Our toy excavator's cab is a moulded shell with open windows in front, back and both sides. They need smoked, clear glazing that a child can't push out. Measure z from the cab's foot and x rearwards.

The cab's inside, seen from the side, has corners at (-56.7, 0), (6.2, 0), (4.2, 100.2) with radius 5, (-35.5, 100.2) with radius 10 and (-56, 62) with radius 55. It is 57.9 mm wide at the foot, and each side wall leans in by 1 degree. The windows lie between z 31 and 93. Two pegs, 3 mm across and 2.8 long, hang from the roof at x -14, 14.2 and 44.2 mm from the left wall's foot.

Fit it from below before the cab goes on. It must not splinter when the model is dropped. 20,000 sets a year.

Four separate panes would need four seats and four gluing jobs. The cab's inside narrows towards the roof all round, so one hood can slide up into it and glaze every window at once. A push from outside then meets a closed box instead of the edge of a pane.

The hood follows the cab's inside with a 0.1 mm gap. It is 1.2 mm thick and open below, and its lower edge stops at z 27, about 4 mm under the lowest window. Two 3.25 mm holes in its roof find the pegs, and glue holds it.

Polycarbonate is tough enough for the drop as long as it has no sharp inner corners, and the smoke tint is in the material. Left sharp, the inner edges where the side panes meet the front, roof and back could start a crack in a drop, so they have a radius of 0.6 mm, half the wall. The leaning walls serve as draft, so a simple two-plate mould does, parted at the lower edge and polished because it is looked through.

CAD program (CadQuery, mm):

```python
"""Glazing. The cab's foot is at z = 95, and the inside of its left wall's foot at y = 25.8."""

import math
import cadquery as cq

DRAFT = 1.0
PLATFORM_TOP = 95.0
CAB_NEAR, CAB_FAR, CAB_BACK, CAB_TOP, CAB_WALL = 24.0, 85.5, 8.0, 197.0, 1.8
CAB_ROOM = [(-56.7, PLATFORM_TOP - 1), (CAB_BACK - CAB_WALL, PLATFORM_TOP - 1), (CAB_BACK - 3.8, CAB_TOP - CAB_WALL, 5), (-35.5, CAB_TOP - CAB_WALL, 10), (-56, 157, 55)]
GLASS_PEGS = [(-14, 40), (-14, 70)]
GLASS_T, GLASS_LOW = 1.2, 122.0


def cab_form(profile, inset, side_inset, low):
    """The side profile (x, z) or (x, z, fillet), drawn inset further in, between leaning sides and above low."""
    form = (
        cq.Workplane("XZ", origin=(0, CAB_NEAR, 0))
        .polyline([corner[:2] for corner in profile])
        .close()
        .offset2D(-inset)
        .extrude(CAB_NEAR - CAB_FAR)
    )
    for x, z, radius in [corner for corner in profile if len(corner) > 2]:
        corner_edge = cq.selectors.NearestToPointSelector((x, (CAB_NEAR + CAB_FAR) / 2, z))
        form = form.edges(corner_edge).fillet(radius - inset)

    top = CAB_TOP + 1
    low_in, top_in = [side_inset + (z - PLATFORM_TOP + 1) * math.tan(math.radians(DRAFT)) for z in (low, top)]
    sides = (
        cq.Workplane("YZ", origin=(-80, 0, 0))
        .polyline([(CAB_NEAR + low_in, low), (CAB_FAR - low_in, low), (CAB_FAR - top_in, top), (CAB_NEAR + top_in, top)])
        .close()
        .extrude(110)
    )
    return form.intersect(sides)


# rounded along the side panes, as polycarbonate cracks from sharp inner corners
room = (
    cab_form(CAB_ROOM, 0.1 + GLASS_T, CAB_WALL + 0.1 + GLASS_T, GLASS_LOW - 1)
    .faces("<Y or >Y")
    .edges("not <Z")
    .fillet(GLASS_T / 2)
)

pegs = cq.Workplane("XY", origin=(0, 0, CAB_TOP)).pushPoints(GLASS_PEGS).circle(3.25 / 2).extrude(-4)

glass = cab_form(CAB_ROOM, 0.1, CAB_WALL + 0.1, GLASS_LOW).cut(room).cut(pegs)

result = glass
```
